A 29 kg hot plate for welding pipes hangs between two level guide rods and rests on one of these at each side. The operator lets go of it, and it must stay upright. One rod lies 450 higher than the other, so the line through both slopes at 43°, and the plate leans with it. Sizes are in mm from the rod's axis, and up is square to that line.

- Rod: 45 diameter, chromed. The part sits on top and slides along it.
- Load: half the plate's weight, about 140 N, down on the rod. The slope also pushes the whole plate sideways with 29 × 9.81 × sin 43° = 194 N, and one of the two parts may take all of that.
- It carries a 6 thick stainless bracket that stands across the rod, in the plate's middle plane.
- The plate heats to 280 °C. Each bracket then moves 2 outward, away from the other rod.
- Along the rod, clamp parts come within 39 of the middle plane on one side and 47 on the other.
- Rain and mud; 300 a year.

A 6 mm bracket alone would rock on the rod. The shoe spreads its foot to 60 mm along the rod, 30 mm to each side of the plate's middle plane. The nearest clamp part still clears it by 9 mm.

It is a channel bent from 3 mm stainless sheet, open below. Its roof lies on the rod, and its legs reach 15 mm below the rod's axis, so it can't slide off sideways. One leg may hold the leaning plate alone: 194 N at 24 mm from the roof's middle bends its 60 x 3 mm section with about 50 MPa, and hot stainless steel bears over 100.

Inside it is 48.5 mm wide, and not centred: 0.5 mm of play on the outer side and 3 mm on the inner. When the hot bracket moves out by 2 mm, 1 mm is left on the inner side. With 0.5 mm on both sides it would jam.

Stainless steel stands heat and rain bare, and welds to the bracket. Laser cutting and two bends are enough.

The part in CadQuery (millimetres):

```python
"""Saddle shoe."""

import cadquery as cq

ROD_D = 45
HOT_GROWTH = 2.5  # at 280 C each saddle stands 2 further out, so its slot is widened inward
SADDLE_SHOE_L, SADDLE_SHOE_T, SADDLE_SHOE_Y = 60, 3, -15  # on these the heater stands upright on the rods, and rights itself from 20 degrees


def arch(side, r):
    """A block reaching side beyond the sheet's middle line, its top corners rounded to r."""
    return (
        cq.Workplane("XY", origin=(inner - side, SADDLE_SHOE_Y, 0))
        .box(outer - inner + 2 * side, top + side - SADDLE_SHOE_Y, SADDLE_SHOE_L, centered=(False, False, True))
        .edges("|Z and >Y")
        .fillet(r)
    )


SADDLE_R = ROD_D / 2 + 0.5

half = SADDLE_SHOE_T / 2
inner, outer, top = -SADDLE_R - HOT_GROWTH - half, SADDLE_R + half, ROD_D / 2 + half

result = arch(half, 2 * SADDLE_SHOE_T).cut(arch(-half, SADDLE_SHOE_T))
```
